Inside a delivery robot, posts hold two horizontal 4 mm plates 129 mm apart, face to face. Each plate has a 6.6 mm hole on the post's axis, and the plates are put on from the post's ends, one after the other. One post may have to take 600 N in compression, when the payload sits over it and someone pushes the robot's top. At two places the post also passes through 19 mm holes in thin sheets, which it must not touch. The space is dry and indoors, and 1,600 posts are needed a year.

Hexagon bar, 14 mm across flats, gives a post that a spanner can hold while its screws go in, with no flats to mill. It measures 16.2 mm over the corners, so it clears the 19 mm holes by 1.4 mm all round.

The bar is 6061, sawn, then faced to 129 mm and chamfered on a lathe. Each end has an M6 thread 16 mm deep in a 20 mm pilot hole. A 16 mm screw through the 4 mm plate engages 12 mm, two diameters.

The seat round the plate's hole has about 98 mm2, so 600 N makes 6 MPa. The strength is ample; the thread and the seat for the plate set the size. The chamfer leaves a flat seat 13 mm across round the 6.6 mm hole.

CAD program (CadQuery, mm):

```python
"""Standoff."""

import math
import cadquery as cq

PITCH = {3: 0.5, 4: 0.7, 5: 0.8, 6: 1.0, 10: 1.5}
LEAD = 0.5  # lead-in chamfer
DECK_Z = 342
PLATE_T = 4
MIDDLE_Z = 205
SHELF_Z, UNDER_DECK_Z = MIDDLE_Z + PLATE_T, DECK_Z - PLATE_T
STANDOFF_FLATS = 14
STANDOFF_L = UNDER_DECK_Z - SHELF_Z
END_THREAD, END_PILOT = 16, 20  # depths of the M6 holes in the ends of bars


def turned(*points):
    """A turned piece, from half its section as radius and height."""
    return cq.Workplane("XZ").polyline(points).close().revolve(360, (0, 0, 0), (0, 1, 0))


def drill_point(d):
    return d / 2 / math.tan(math.radians(59))


def tapped(d, thread, pilot):
    """A blind tapped hole, down from z = 0."""
    core = d - PITCH[d]
    return turned((0, 0), (d / 2, 0), (d / 2, -thread), (core / 2, -thread), (core / 2, -pilot), (0, -pilot - drill_point(core)))


length = STANDOFF_L

corner = STANDOFF_FLATS / 2 - LEAD
hole = tapped(6, END_THREAD, END_PILOT)
bar = (  # a spanner holds it while its screws go in
    cq.Workplane("XY")
    .polygon(6, STANDOFF_FLATS / math.cos(math.radians(30)))
    .extrude(length)
    .intersect(turned((0, 0), (corner, 0), (corner + 3, 3), (corner + 3, length - 3), (corner, length), (0, length)))
    .cut(hole.rotate((0, 0, 0), (1, 0, 0), 180))
    .cut(hole.translate((0, 0, length)))
)

result = bar
```
